Cover for the control box of a glue dispenser. The box's frame has a front wall, floor and rear wall; the top and both sides are open. Datum: the middle of the lower front edge.

- Frame: 153 mm wide, 236 mm deep and 160.3 mm high, its upper corners rounded to 13.5 mm.
- M3 threads in each side of the frame: 12 mm up at 32, 118 and 204 mm from the front, and 130 mm up at 10.5 and 225.5 mm.
- An emergency stop with a 16 mm body sits on top, on the centre line, 160 mm from the front. It fits panels up to 3.5 mm and may be struck with 40 N.
- The cover must have its own earth connection inside, M4.
- It comes off upward for service, with mains behind it.
- 200 a year, painted.

Top and sides in one piece leave no seam over the electronics, and a U lifts straight off. So this is one sheet of 1.5 mm DC01, laser cut flat and bent twice. The inside radius is 13.5 mm, to lie on the frame's rounded corners. Outside it measures 157 mm across and 162 mm high, which leaves 0.2 mm over the top of the frame and 0.5 mm at each side. A cover of 156 mm would have nothing at its sides: 156 mm less two sheets is the frame's own 153 mm. Paint inside it, about 0.07 mm a side, would already make it too tight to lift off freely. The screws draw the sides in.

The stop button decides whether 1.5 mm is enough. Taking only a 100 mm strip of the top, 127 mm between the bends and free at its ends, 40 N bends it by less than 0.3 mm.

The button's hole is 16.2 mm. Near it, at 30 mm to the side and 205 mm from the front, a 4 mm hole takes a pressed-in M4 stud for the earth wire, so earthing doesn't depend on painted joints. Ten 4 mm holes in the sides give the M3 screws half a millimetre of room each way.

The model, in OpenSCAD:

```openscad
// Hood.

$fn = 96;

CASE_W = 156;
CASE_H = 162;
CASE_D = 236;
CASE_T = 1.5;
CASE_R = 15;
HOOD_ROOM = 0.5;  // a side, so that the painted hood lifts off; the screws draw it in
HOOD_SCREWS = [
    [32, 12], [CASE_D / 2, 12], [CASE_D - 32, 12],
    [10.5, 130], [CASE_D - 10.5, 130]
];
STOP_AT = [0, 160];
HOOD_EARTH_AT = [30, 205];
STOP_D = 16;  // threaded body in the hole
eps = 0.01;

x = CASE_W / 2 + HOOD_ROOM;

// A hole of the given depth, down from z = 0.
module drill(d, depth) {
    translate([0, 0, -depth - eps])
        cylinder(d = d, h = depth + 2 * eps);
}

// An upright area from y = bottom to y = top, with its upper corners rounded.
module arch(half_width, bottom, top, r) {
    hull() {
        translate([-half_width, bottom])
            square([2 * half_width, top - r - bottom]);
        for (s = [-1, 1])
            translate([s * (half_width - r), top - r])
                circle(r);
    }
}

// The bent sheet's section.
module folded() {
    difference() {
        arch(x, 0, CASE_H, CASE_R);
        arch(x - CASE_T, -1, CASE_H - CASE_T, CASE_R - CASE_T);
    }
}

difference() {
    translate([0, CASE_D, 0])
        rotate([90, 0, 0])
            linear_extrude(CASE_D)
                folded();

    translate([STOP_AT[0], STOP_AT[1], CASE_H])
        drill(STOP_D + 0.2, CASE_T);
    translate([HOOD_EARTH_AT[0], HOOD_EARTH_AT[1], CASE_H])
        drill(4, CASE_T);  // for a self-clinching stud M4
    for (s = [-1, 1], p = HOOD_SCREWS)
        translate([s * x, p[0], p[1]])
            rotate([0, s * 90, 0])
                drill(4, CASE_T);
}
```
